A keyboard flap on our machine folds down from upright to level, and this part guides it at each end. Two per machine, so 24 a year; one design should serve both ends.

Zero is the pivot axis, which lies 11 mm above the flap's lower edge and 11 mm behind its front. The flap is sheet steel, 171 mm high. At each end a fixed block holds two 6 mm hardened pins with 0.5 mm chamfers: one on the pivot axis, the other 32 mm from it, up and to the back at 45°. Both pins end 0.2 mm short of the flap's side, so the flap itself needs no holes.

The part turns with the flap and has to stop it after 90°. There are 3.5 mm between flap and block. The housing's back wall is 47 mm behind the pivot and its floor 56 mm below. Someone may lean on the level flap's front edge, 160 mm from the pivot, with 100 N.

The flap needs a bearing and a stop at each end, and a flat plate can be both. A 6.1 mm hole turns on the pivot pin. A curved slot of the same width, 32 mm from the pivot, runs along the second pin. It covers 90°, so its end stops the flap when it is level.

A 100 N load on the front edge presses each slot end with 250 N (100 × 160/(2 × 32)). On the pin that is about 18 MPa (250/(6 × 2.3)), which mild steel carries easily. Some 6 mm of metal remain outside the slot and beyond its ends.

The plate is 3 mm thick and leaves 0.5 mm to the block. Its outer radius is 41 mm, so it swings past the back wall with 6 mm to spare.

The shape is symmetrical, so the same piece fits left and right. It is laser-cut from S235 in one pass, with no bends, then welded to the flap and powder-coated with it. The hole and the slot must be masked for the coating: 0.06 to 0.1 mm of powder on each wall would leave them only 5.9 to 5.98 mm wide, too tight for the 6 mm pins.

The model, in CadQuery:

```python
"""Flap cheek. The ends of its slot stop the flap shut and level."""

import math
import cadquery as cq

FLAP_SWING = 90
STAY_R = 32
CHEEK_T = 3


def polar(radius, angle):
    a = math.radians(angle)
    return (radius * math.cos(a), radius * math.sin(a))


def arc_slot(radius, width, arc):
    """The outline of a round-ended slot about the origin."""
    inner, outer = radius - width / 2, radius + width / 2
    start, end = arc
    middle = (start + end) / 2
    return (
        cq.Workplane("XY")
        .moveTo(*polar(inner, start))
        .threePointArc(polar(inner, middle), polar(inner, end))
        .tangentArcPoint(polar(outer, end), relative=False)
        .threePointArc(polar(outer, middle), polar(outer, start))
        .tangentArcPoint(polar(inner, start), relative=False)
        .close()
    )


cheek_r = STAY_R + 9
sector = (
    cq.Workplane("XY")
    .lineTo(*polar(cheek_r, -62))
    .threePointArc((cheek_r, 0), polar(cheek_r, 62))
    .close()
    .extrude(CHEEK_T / 2, both=True)
)
boss = cq.Workplane("XY").circle(20 / 2).extrude(CHEEK_T / 2, both=True)
pivot = cq.Workplane("XY").circle(6.1 / 2).extrude(CHEEK_T, both=True)
slot = arc_slot(STAY_R, 6.1, (45 - FLAP_SWING, 45)).extrude(CHEEK_T, both=True)

result = sector.union(boss).cut(pivot).cut(slot)
```
